Design the wheel that bends a robot finger's tip. It turns freely on a hardened 3 mm shaft and is driven by a single-start, right-hand worm: module 0.5, 5 mm pitch diameter, case-hardened and polished, with its axis 8 mm from the shaft.

Along the shaft, the worm's axis is 1.8 mm from a fixed web on one side. On the other side a crank plate, 1.5 mm thick with a 4.5 mm square hole, starts 1.75 mm from the worm's axis and must turn with the wheel. A guard of 6.4 mm radius surrounds the wheel.

The drive gives 0.3 N m, 0.4 at its limit. A knock of 40 N on the fingertip's end, 44.5 mm from its hinge, brings 1.78 N m while the worm stands still. Sliding speed is about 0.05 m/s, in grease. We need a hundred a year.

An 8 mm centre distance with this worm leaves an 11 mm pitch circle, so 22 teeth. The knock then puts 1.78 N m / 5.5 mm = 324 N on them. I estimate some 610 MPa at the root, more than bronze stands but less than the 860 that case-hardened teeth bear, so the wheel is 16MnCr5, case-hardened after cutting, phosphated, and run in with its worm. How long steel on steel lasts here still needs a test.

The blank is turned 12 mm across and 3.5 mm wide, which leaves 0.05 mm to the web. The teeth are throated, so that the worm lies in a hollow and bears on a longer patch than straight teeth would give. The throat is cut 4 mm over the worm's pitch diameter, which keeps the teeth's corners off the worm and lets grease in. The price is that the flanks bear only near their middle: 1 mm to either side they already stand some 0.035 mm off the worm. The test must look for wear there first.

A 1.5 mm hub carries the crank. It is square, 4.52 mm for a press fit, with its corners trimmed to a 6 mm circle. The bore is 3.03 mm, to run on the shaft.

CAD program (CadQuery, mm):

```python
"""Free worm wheel."""

import math
import cadquery as cq

HINGE_SHAFT_D = 3
WORM_MODULE, WORM_PD, WHEEL_TEETH, WHEEL_BACKLASH = 0.5, 5, 22, 0.04
WHEEL_W, WHEEL_HUB_D, SQUARE = 3.5, 6, 4.5
THROAT_OVERSIZE = 4  # of the throat, over the worm's pitch diameter; it keeps the corners of the teeth off the worm, and lets the grease in
ROOT_GASH, GASH_FLARE = (6, 0.52), 4.5  # the cutter's way down to the root of each gap, from either side of its middle; it leaves 2.8 of each flank's width standing
CRANK_T = 1.5
PRESS = 0.02
RUNNING = 0.03
Z = cq.Vector(0, 0, 1)


def polar(radius, angle):
    return radius * math.cos(math.radians(angle)), radius * math.sin(math.radians(angle))


def tooth_half_angle(module, teeth, backlash, radius):
    """Of an involute tooth of 20 degrees."""
    pitch = module * teeth / 2
    base = pitch * math.cos(math.radians(20))
    involute = lambda r: math.sqrt(r * r - base * base) / base - math.acos(base / r)
    return math.degrees((math.pi * module / 2 - backlash) / (2 * pitch) + involute(pitch) - involute(max(radius, base)))


def worm_wheel_teeth(module, teeth, worm_pd, width, oversize):
    """Right-hand throated teeth about z = 0: each gap is an arc round the worm, of a larger radius than the worm's, so that the flanks bear near their middle."""
    pitch, lean = module * teeth / 2, math.degrees(math.atan(module / (worm_pd - module)))
    flank = [(pitch - 1.25 * module, module / 2), *(polar(r, 180 / teeth - tooth_half_angle(module, teeth, WHEEL_BACKLASH, r)) for r in (pitch + (0.45 * k - 0.6) * module for k in range(5)))]
    opposite = [(x, -y) for x, y in flank]
    radius, reach = (worm_pd + oversize) / 2, width / 2 + module
    rise = radius - math.sqrt(radius ** 2 - reach ** 2)
    throat = cq.Workplane("XZ").moveTo(rise, -reach).threePointArc((0, 0), (rise, reach))
    gap = (
        cq.Workplane("XY", origin=(rise, 0, -reach))
        .moveTo(*flank[0])
        .lineTo(*flank[1])
        .spline(flank[2:], includeCurrent=True)
        .lineTo(*opposite[-1])
        .spline(opposite[-2:0:-1], includeCurrent=True)
        .lineTo(*opposite[0])
        .close()
        .sweep(throat, normal=Z)
        .rotate((0, 0, 0), (1, 0, 0), -lean)
        .val()
    )
    gash = (
        cq.Workplane("XY")
        .polyline([(x, side * (ROOT_GASH[1] / 2 + x * math.tan(math.radians(GASH_FLARE)))) for x, side in ((-1, -1), (2, -1), (2, 1), (-1, 1))])
        .close()
        .extrude(ROOT_GASH[0], both=True)
        .intersect(cq.Workplane("XZ").moveTo(ROOT_GASH[0] / 2, 0).circle(ROOT_GASH[0] / 2).extrude(width / 2, both=True))
        .val()
    )
    return (
        cq.Workplane("XY")
        .cylinder(width, pitch + module)
        .polarArray(0, 180 / teeth, 360, teeth)
        .eachpoint(lambda loc: gap.moved(loc), combine="cut")
        .polarArray(pitch - 1.2 * module, 180 / teeth, 360, teeth)
        .eachpoint(lambda loc: gash.moved(loc), combine="cut")
    )


hub_length = CRANK_T
square = SQUARE + PRESS

hub = (
    cq.Workplane("XY", origin=(0, 0, WHEEL_W / 2))
    .rect(square, square)
    .extrude(hub_length)
    .intersect(cq.Workplane("XY", origin=(0, 0, WHEEL_W / 2)).circle(WHEEL_HUB_D / 2).extrude(hub_length))
)

result = (
    worm_wheel_teeth(WORM_MODULE, WHEEL_TEETH, WORM_PD, WHEEL_W, THROAT_OVERSIZE)
    .union(hub)
    .faces(">Z")
    .workplane(origin=(0, 0, 0))
    .hole(HINGE_SHAFT_D + RUNNING)
)
```
